Three of these run in a small reduction stage that turns a laboratory valve. 4,500 are needed a year.

- Mesh: a steel sun of 18 teeth and a fixed steel ring of 66, module 0.5, pressure angle 20°.
- Each turns on a hardened steel pin of 3 mm, 10.5 mm from the sun's axis.
- The faces on either side are 6.4 mm apart. The pin stands 5 mm out of one of them, the 0.3 mm chamfer at its end included.
- Output torque of the stage: 0.75 N m rated, 1.5 N m peak, shared by three planets.
- Up to 275 rpm on the pin, in short moves, greased, indoors.
- There is no room for a separate bearing.

The centre distance sets the teeth: 2 x 10.5 / 0.5 - 18 = 24, which also fits the ring, as 18 + 2 x 24 = 66.

At the peak each pin carries 1.5 N m / 10.5 mm / 3 = 48 N. The pin reaches 4.8 mm into the bore, and 4.3 mm of that bear between the chamfers. Over 3 x 4.3 mm that is 3.7 MPa, light enough for phosphor bronze to run straight on the hardened pin. Bronze also runs well against the steel sun and ring. Each mesh takes half the force, 24 N, or roughly 24 MPa at the tooth root.

The gear is 6 wide, which leaves 0.2 on each side. The blank is turned and its bore reamed to 3.03, then the teeth are hobbed on that bore, so they run true to the pin. They are cut 0.05 thinner than nominal for backlash.

The model, in CadQuery:

```python
"""Planet gear."""

import math
import cadquery as cq

SLIP = 0.03
MODULE = 0.5
PLANET_TEETH = 24
BACKLASH = 0.05
GEAR_W = 6
GEAR_MOUTH = 0.2
PLANET_PIN_D = 3


def polar(radius, angle):
    return radius * math.cos(math.radians(angle)), radius * math.sin(math.radians(angle))


def involute_outline(teeth, root, tip, thicker, first=0.0):
    """Involute teeth of 20 degrees between two radii; the middle of one lies at the angle first."""
    pitch, pressure = MODULE * teeth / 2, math.radians(20)
    base = pitch * math.cos(pressure)
    unrolled = lambda r: math.tan(a := math.acos(min(base / r, 1))) - a
    half = lambda r: math.degrees((math.pi * MODULE / 2 + thicker) / (2 * pitch) + unrolled(pitch) - unrolled(r))
    start = max(root, base)
    radii = [start + (tip - start) * f for f in (0, 0.12, 0.35, 0.65, 1)]
    outline = cq.Workplane("XY").moveTo(*polar(root, first - half(root)))
    for k in range(teeth):
        at = first + k * 360 / teeth
        rising, falling = [polar(r, at - half(r)) for r in radii], [polar(r, at + half(r)) for r in reversed(radii)]
        heel, following = polar(root, at + half(root)), polar(root, at + 360 / teeth - half(root))
        if root < base:
            outline = outline.lineTo(*rising[0])
        outline = (
            outline.spline(rising[1:], includeCurrent=True)
            .threePointArc(polar(tip, at), falling[0])
            .spline(falling[1:], includeCurrent=True)
        )
        if root < base:
            outline = outline.lineTo(*heel)
        outline = outline.threePointArc(polar(root, at + 180 / teeth), following)
    return outline.close()


teeth = PLANET_TEETH
bore = PLANET_PIN_D + SLIP
mouth = GEAR_MOUTH

pitch = MODULE * teeth / 2
result = (
    involute_outline(teeth, pitch - 1.25 * MODULE, pitch + MODULE, -BACKLASH)
    .extrude(GEAR_W)
    .faces(">Z")
    .workplane(origin=(0, 0, GEAR_W))
    .cskHole(bore, bore + 2 * mouth, 90)
)
```
